This is the centre joint of a folding saxophone stand. Three 14 mm square steel tubes meet in it in one plane: a fixed spine going up and two legs going down.

From the centre, in that plane:
- Spine rivet: 17 mm up. Leg rivets: 12 mm down and 12 mm to each side. All rivets are 4 mm.
- Each leg swings from straight down to 57 degrees outward, stops firmly at both ends and stays where it is put.
- Foot load: up to 15 N across a leg, 173 mm from its rivet.
- An M6 stud passes through the centre. It draws a 14 mm square tube end against one face and a 10 mm wide strip against the other; neither may turn.
- At most 65 mm across.

3,000 stands a year. Tooling cost matters.

Two identical shells, riveted face to face over the tubes, need only one mould. They are PA6, 56 mm across with 2.5 mm walls; 6,000 a year pay for the tool.

Each shell is 7 mm deep inside, half a tube, and its rim stops 0.3 mm short of the middle plane. The rivets therefore press the floors onto the tubes, and that friction holds the legs. A 12 mm boss round the stud reaches the middle plane, so the knob's pull goes from boss to boss.

Each leg swings in a window cut for both its end positions, whose sides are the stops. A leg meets the rim 10 mm from its rivet. Between the tube's 1.5 mm corner radii, less the gap between the rims, 10.4 mm of its side bears on the 2.5 mm wall: 15 × 173 / 10 = 260 N on about 26 mm², or 10 MPa.

Outside, low ribs form a 14.3 mm square with 10.3 mm gaps. The same ribs keep either the tube end or the strip from turning, so the shells can stay alike.

The model, in FreeCAD:

```python
"""Hub. One of two like shells, riveted over spine and legs. +X points up the spine; z = 0 is the middle plane of the tubes. A leg swings in a window whose ends stop it; the ribs key the square tube end, or the strip, which lies along Y."""

import math

import FreeCAD as App
import Part
from FreeCAD import Vector

GAP = 0.1
TUBE = 14
HUB_R = 28
HUB_WALL = 2.5
HUB_GAP = 0.3
HUB_BOSS = 12
RIB = 2
HUB_T = TUBE / 2 + HUB_WALL
RIVET_D = 4
SPINE_RIVET = 17
LEG_RIVET = 12
LEG_SPREAD = 57
STRIP_W = 10
RIVETS = [(SPINE_RIVET, 0), (-LEG_RIVET, -LEG_RIVET), (-LEG_RIVET, LEG_RIVET)]
X = Vector(1, 0, 0)
Z = Vector(0, 0, 1)


def draft(height, angle):
    return height * math.tan(math.radians(angle))


def round_form(radius, bottom, top, fillet):
    height = top - bottom
    form = Part.makeCone(radius, radius - draft(height, 2), height, Vector(0, 0, bottom))
    rim = [e for e in form.Edges if e.BoundBox.ZMin > top - 0.01]
    return form.makeFillet(fillet, rim)


def square(side, fillet):
    block = Part.makeBox(side, side, RIB, Vector(-side / 2, -side / 2, HUB_T))
    corners = [e for e in block.Edges if e.BoundBox.ZLength > RIB / 2]
    return block.makeFillet(fillet, corners)


def hub_form():
    form = round_form(HUB_R, HUB_GAP, HUB_T, 5)
    outer = square(TUBE + 0.3 + 2 * RIB, RIB + 1)
    inner = square(TUBE + 0.3, 1)
    strip_w = STRIP_W + 0.3
    strip = Part.makeBox(strip_w, 2 * TUBE, RIB, Vector(-strip_w / 2, -TUBE, HUB_T))
    return form.fuse(outer.cut(inner).cut(strip))


room = round_form(HUB_R - HUB_WALL, 0, TUBE / 2, 5 - HUB_WALL)
hub = hub_form().cut(room)

# The wedge narrows along Y, so it is stood up to narrow along Z.
half = (TUBE + 0.2) / 2
inset = draft(TUBE / 2, 1)
wedge = Part.makeWedge(
    0, 0, -half, -half + inset, inset,
    HUB_R, TUBE / 2, half, half - inset, HUB_R - inset,
).rotated(Vector(), X, 90)

for (x, y), angles in zip(RIVETS, ([0], [180, 180 + LEG_SPREAD], [180, 180 - LEG_SPREAD])):
    for angle in angles:
        window = wedge.rotated(Vector(), Z, angle).translated(Vector(x, y, 0))
        hub = hub.cut(window)

boss = Part.makeCone(HUB_BOSS / 2 - draft(TUBE / 2, 1), HUB_BOSS / 2, TUBE / 2)
bore = Part.makeCone(6.6 / 2, 6.6 / 2 - draft(HUB_T, 1), HUB_T)
hub = hub.fuse(boss).cut(bore)
for x, y in RIVETS:
    hub = hub.cut(Part.makeCylinder((RIVET_D + GAP) / 2, HUB_T + RIB, Vector(x, y, 0)))

result = hub.removeSplitter()
Part.show(result)
```
